The rotor core of a two-pole DC motor is a stack 28 mm long. This is its repeated sheet; 55 of them and one closing sheet make a core, so 27.5 million are needed a year.
- Magnets stand round the core on a 29.4 mm bore.
- Shaft: knurled, crests at 5.10 mm, ground ends up to 5.005. The stack must pass the ends and grip the knurl.
- Five coils, each round two teeth; every slot takes 54 wires of 0.5 mm, laid in through its mouth by machine. A 0.25 mm coat covers the slots first.
- Flux through one coil: 0.338 mWb, alternating at up to 133 Hz.
- The commutator's key is 1.2 wide and reaches 3.7 from the axis. It must fix the angle within a degree, in line with a tooth.
- Fan pegs, 1.5 square, enter the coated slot mouths 13.2 from the axis.
- The stack must hold together before it reaches the shaft.

Flux that alternates at about 130 Hz calls for thin, low-loss sheet: M400-50A, 0.5 mm, from a progressive die.

The outside is 28.5, which leaves a gap of 0.45 to the magnets. A coil's flux divides over two teeth. At 3.6 mm wide, and with the flux shared evenly, each carries 0.169 mWb through 3.6 x 28 mm, or 1.7 T. A tooth at the middle of a magnet carries somewhat more, but wider teeth would take room from the wire. The slot mouths are 2.3 wide. Coated, they are 1.8, which passes the 0.5 wire and the fan's pegs. Rounded slot corners help the coat to cover them.

The bore of 5.02 slides over the shaft's ends and has 0.08 of grip on the knurl. The keyway is 1.3 wide and reaches 3.8 from the axis. It lies under a tooth, where most steel is left behind it.

On each tooth, a 1.5 mm peg is half-sheared 0.25 out of the sheet and enters the pit of its neighbour. That locks the stack without welds.

The part in build123d (millimetres):

```python
"""Lamination."""

from math import cos, radians, sin
from build123d import *

POLES = 5  # teeth, coils and bars
CORE_D = 28.5
SHEET_T = 0.5
YOKE_R, SHOE_R, TOOTH_W, MOUTH_W = 6, 12.8, 3.6, 2.3
YOKE_CORNER, SHOE_CORNER, TIP_CORNER = 0.8, 1.6, 0.3
LOCK_D, LOCK_H, LOCK_R = 1.5, 0.25, 9.5  # half-sheared interlocks
KEYWAY_W, KEYWAY_R = 1.3, 3.8  # takes the commutator's key; balancing the wound rotor makes up for the missing steel
POLE_STEP = 360 / POLES
KEY_AT = 1.5 * POLE_STEP
ROTOR_BORE = 5.02  # passes the ground ends and bites on the knurl
ON_FLOOR = (Align.CENTER, Align.CENTER, Align.MIN)


def polar(r, angle):
    return r * cos(radians(angle)), r * sin(radians(angle))


def arc_band(inner, outer, start, end, corner=0):
    with BuildSketch() as band:
        with BuildLine():
            CenterArc((0, 0), outer, start, end - start)
            CenterArc((0, 0), inner, start, end - start)
            Line(polar(inner, start), polar(outer, start))
            Line(polar(inner, end), polar(outer, end))
        make_face()
        if corner:
            fillet(band.vertices(), corner)
    return band.sketch


def winding_slot(lining=0):
    """The slot on +x, open beyond the core's rim, less a lining."""
    with BuildSketch() as slot:
        add(arc_band(YOKE_R + lining, SHOE_R - lining, -POLE_STEP / 2, POLE_STEP / 2))
        with PolarLocations(0, 2, -POLE_STEP / 2, 2 * POLE_STEP):
            Rectangle(CORE_D, TOOTH_W + 2 * lining, mode=Mode.SUBTRACT)
        fillet(slot.vertices().sort_by(Axis.X)[:2], YOKE_CORNER - lining)
        fillet(slot.vertices().sort_by_distance((0, 0, 0))[-2:], SHOE_CORNER - lining)
        with Locations((CORE_D / 2, 0)):
            Rectangle(CORE_D / 2 - YOKE_R, MOUTH_W - 2 * lining)
        neck = [v for v in slot.vertices() if abs(abs(v.Y) - MOUTH_W / 2 + lining) < 1e-3 and SHOE_R - 1 < v.X < SHOE_R]
        fillet(neck, TIP_CORNER + lining)
    return slot.sketch


def core_outline(diameter, lining=0):
    with BuildSketch() as outline:
        Circle(diameter / 2)
        with PolarLocations(0, POLES):
            add(winding_slot(lining), mode=Mode.SUBTRACT)
    return outline.sketch


def keyway():
    with BuildSketch() as notch:
        with PolarLocations(KEYWAY_R, 1, KEY_AT):
            RectangleRounded(KEYWAY_R / 2, KEYWAY_W, SHEET_T / 2, align=(Align.MAX, Align.CENTER))
    return notch.sketch


def interlocks():
    return [polar(LOCK_R, (k + 0.5) * POLE_STEP) for k in range(POLES)]


with BuildPart() as sheet:
    extrude(core_outline(CORE_D), SHEET_T, dir=(0, 0, 1))
    Hole(ROTOR_BORE / 2)
    extrude(keyway(), SHEET_T, mode=Mode.SUBTRACT)
    # A peg on each tooth sits in the pit of the next sheet
    with Locations(*interlocks()):
        Cylinder(LOCK_D / 2, SHEET_T + LOCK_H, align=ON_FLOOR)
        Cylinder(LOCK_D / 2, LOCK_H, align=ON_FLOOR, mode=Mode.SUBTRACT)

result = sheet.part
```
